A motor's power terminals need a cover that anchors the lead. Datum on the housing's flat; x rearward, y across, z outward.

- Housing: M2.5 threads at x ±15, y ±17.
- Gasket: 1.5 thick, to be squeezed by a fifth.
- Inside: terminal block x −10 to 19.8, y ±7.7, 5 high, with two pillars 8.3 high from x −10 to 1. Earth lug with its screw, 6 across and 3.6 high, at x −16.8, y −9.5.
- Plug: 12 wide, back face at x 3, top at z 5.5. It must stay on its posts. Its cores leave forward, up to z 3.7.
- Lead: 7.5 diameter, straight out at x −4.5. Its ferrule has a flange 11 x 15.4 x 0.5 on the pillars and a barrel to z 10.8. Hold it against pull, push and twist.
- Rubber sleeve: 10.3 x 7.2, 2.5 long.
- Height 20 at most; IP54; 100 °C; 20,000 a year.

Glass-filled nylon, PA6-GF30 V0, insulates and stands the heat. One moulding, parted at its rim, does all the jobs.

The box is 44 x 29 outside with 1.8 mm walls, just enough for block and earth lug. Four feet reach 1.2 mm below the rim and rest on the housing. They, not the screw torque, set the gasket at 1.2.

Under the roof a frame 1.4 deep surrounds the ferrule's flange with 0.1 mm a side. It stops twist, the roof stops pull, and the pillars stop push.

A rib hangs down to z 4.4 behind the plug, about 0.3 mm from its back face. The plug cannot back off, yet the cores pass below.

The neck rises to 15 mm. Its 10 mm seat squeezes the sleeve onto the lead, and a 1 mm lip at the top keeps it in. The sleeve lengthens into the 3.2 mm between ferrule and lip.

The model, in CadQuery:

```python
"""Power outlet. A box over the terminal block and the earth screw; z = 0 is the housing's face, X runs rearward.
A frame under its roof keys the ferrule's flange, and a rib behind that keeps the plug on its posts."""

import cadquery as cq

LEAD_IN = 0.5
MOULD_DRAFT = 1
SMALL_HOLE = 2.8
GASKET_SQUEEZED = 1.2
OUTLET_WALL = 1.8
POWER_D, POWER_AT, POWER_SLEEVE, POWER_FLANGE = 7.5, 57.5, (10, 2.5), (11, 15.4)
CORE_BEND = 5.5
BOX_AT, BOX_L, BOX_W, BOX_R, NECK_WALL = 62, 44, 29, 3.5, 1.4
BOX_SCREW_PITCH, BOX_SCREW_Y, EAR_D, EAR_H = 30, 17, 6, 4.6
NECK_LIP = 1
POWER_SLEEVE_ROOM = 3.2
FERRULE_T, FERRULE_L, FERRULE_PLAY = 0.5, 2.5, 0.2  # the ferrule's oblong flange is shut in a pocket, against pull, push and twist
PHASE_PLUG = (12, 12, 4.6)
PHASE_PLUG_AT = 77
PHASE_H = 2.8
BLOCK_PLAY = 0.2
KEEPER_H = 4.4
JACKET_H = PHASE_H + CORE_BEND
BOX_H = JACKET_H + FERRULE_T + OUTLET_WALL
BOX_NECK_H = JACKET_H + FERRULE_L + POWER_SLEEVE_ROOM + NECK_LIP


def section(points):
    """A half section through (radius, z) points, to be revolved about Z."""
    return cq.Workplane("XZ").polyline(points).close()


BOX_HOLES = [(way * BOX_SCREW_PITCH / 2, side * BOX_SCREW_Y) for way in (-1, 1) for side in (1, -1)]


def neck_bore(cable, sleeve, start, top):
    """The seat of a lead's rubber sleeve, from start up to a lip at the neck's top."""
    seat, lip = sleeve[0] / 2, cable / 2 + 0.2
    return section([(0, start), (seat + 0.3, start), (seat, start + LEAD_IN), (seat - 0.1, top - NECK_LIP), (lip + 0.05, top - NECK_LIP), (lip, top), (0, top)])


def box_opening():
    """The room in the power outlet."""
    return cq.Sketch().rect(BOX_L - 2 * OUTLET_WALL, BOX_W - 2 * OUTLET_WALL).vertices().fillet(BOX_R - OUTLET_WALL)


rim, ceiling, neck, lead = GASKET_SQUEEZED, BOX_H - OUTLET_WALL, POWER_SLEEVE[0] / 2 + NECK_WALL, POWER_AT - BOX_AT
pocket = [size + FERRULE_PLAY for size in POWER_FLANGE]
keeper = lead + pocket[0] / 2, PHASE_PLUG_AT - PHASE_PLUG[0] - BLOCK_PLAY - BOX_AT

spout = (
    section([(0, BOX_H), (neck, BOX_H), (neck - 0.2, BOX_NECK_H), (0, BOX_NECK_H)])
    .revolve(360, (0, 0, 0), (0, 1, 0))
    .faces(">Z").edges().fillet(1.4)
    .translate((lead, 0, 0))
)
bore = (
    neck_bore(POWER_D, POWER_SLEEVE, ceiling, BOX_NECK_H)
    .revolve(360, (0, 0, 0), (0, 1, 0))
    .translate((lead, 0, 0))
)

outline = cq.Sketch().rect(BOX_L, BOX_W).vertices().fillet(BOX_R)
box = (
    cq.Workplane("XY", origin=(0, 0, rim))
    .placeSketch(outline)
    .extrude(BOX_H - rim, taper=MOULD_DRAFT)
    .faces(">Z").edges().fillet(1)
)
room = (
    cq.Workplane("XY", origin=(0, 0, rim))
    .placeSketch(box_opening())
    .extrude(ceiling - rim, taper=MOULD_DRAFT)
)

frame = (
    cq.Workplane("XY", origin=(lead, 0, ceiling))
    .rect(pocket[0] + 2 * NECK_WALL, pocket[1] + 2 * NECK_WALL)
    .extrude(-NECK_WALL, taper=MOULD_DRAFT)
)
flange_room = (
    cq.Workplane("XY", origin=(lead, 0, ceiling - NECK_WALL))
    .rect(pocket[0] + 0.1, pocket[1] + 0.1)
    .extrude(NECK_WALL, taper=2 * MOULD_DRAFT)
)
rib = (
    cq.Workplane("XY", origin=((keeper[0] + 0.1 + keeper[1]) / 2, 0, ceiling))
    .rect(keeper[1] - keeper[0] - 0.1, PHASE_PLUG[1] - 1)
    .extrude(KEEPER_H - ceiling, taper=MOULD_DRAFT)
)

ear_outline = (
    cq.Sketch()
    .push([(x, 0) for x, _ in BOX_HOLES[::2]])
    .slot(2 * BOX_SCREW_Y, EAR_D, angle=90)
    .reset()
    .rect(BOX_L, BOX_W - OUTLET_WALL, mode="s")
)
ears = (
    cq.Workplane("XY", origin=(0, 0, rim))
    .placeSketch(ear_outline)
    .extrude(EAR_H - rim, taper=MOULD_DRAFT)
)
foot_outline = (
    cq.Sketch()
    .push(BOX_HOLES)
    .circle(EAR_D / 2)
    .reset()
    .rect(BOX_L, BOX_W + 0.2, mode="s")
)
feet = cq.Workplane("XY").placeSketch(foot_outline).extrude(rim)

part = (
    box.cut(room)
    .union(frame)
    .cut(flange_room)
    .union(rib)
    .union(spout)
    .cut(bore)
    .union(ears)
    .union(feet)
)
for x, y in BOX_HOLES:
    part = part.cut(cq.Workplane(obj=cq.Solid.makeCone(SMALL_HOLE / 2 + 0.05, SMALL_HOLE / 2, EAR_H, pnt=cq.Vector(x, y, 0))))

result = part
```
